Each control surface of a small model airplane is moved by a servo, and we need the rod between the two. There are four in an aircraft, all alike, so 80,000 a year.

Datum is the hole in the servo's arm. The arm is 1.5 mm thick and the hole 1.5 mm across. The other end screws into a bought clevis with an M1.6 × 0.35 thread. The clevis's pin is 61 mm from the datum, and its thread runs from 15 to 9 mm short of the pin. The clevis works in a plane 2.4 mm to one side of the arm's middle. Both pivots are parallel.

The servo can push or pull with up to 23 N at stall. The rod lies in the open, in damp grass at times. It should need no extra keeper at the arm, and we want to trim the surface by turning the clevis.

Bent stainless wire does this in one piece, with no coating to wear off in wet grass.

The wire is 1.4 mm thick. That fits the 1.5 mm hole, and it is also the blank from which an M1.6 thread is rolled, so nothing has to be turned down. As a pinned strut of 61 mm it buckles at π² × 190,000 × 0.189 / 61² = 95 N, against the servo's 23 N.

At the arm the wire has a Z bend: it passes through the hole and runs on for 5 mm on the far side, so it can't slip out. The jog is 4.8 mm. Two bend radii of 1.6 mm leave 1.6 mm straight, just enough for the 1.5 mm arm. Half the jog also brings the wire into the clevis's plane.

The wire ends 52 mm from the arm. Its thread is 10 mm long and the clevis covers 6 mm, so there is thread left for trimming. Half a turn moves the pin by 0.18 mm.

The model, in build123d:

```python
"""Pushrod. X along the rod; the Z bend passes through the servo's arm at the origin."""

from build123d import *

LINK_L, WIRE_D, WIRE_R, WIRE_JOG, WIRE_TOE = 61, 1.4, 1.6, 4.8, 5
THREAD_D = 1.6
THREAD_L = 10
CLEVIS_SLOT = 9


def rod(start, way, d, length):
    return Solid.make_cylinder(d / 2, length, Plane(start, z_dir=way))


WIRE_END = LINK_L - CLEVIS_SLOT

with BuildPart() as pushrod:
    with BuildLine() as path:
        FilletPolyline((-WIRE_TOE, WIRE_JOG / 2), (0, WIRE_JOG / 2), (0, -WIRE_JOG / 2), (WIRE_END, -WIRE_JOG / 2), radius=WIRE_R)
    with BuildSketch(Plane((-WIRE_TOE, WIRE_JOG / 2, 0), z_dir=(1, 0, 0))):
        Circle(WIRE_D / 2)
    sweep(path=path.line)
    add(rod((WIRE_END, -WIRE_JOG / 2, 0), (-1, 0, 0), THREAD_D, THREAD_L))

result = pushrod.part
```
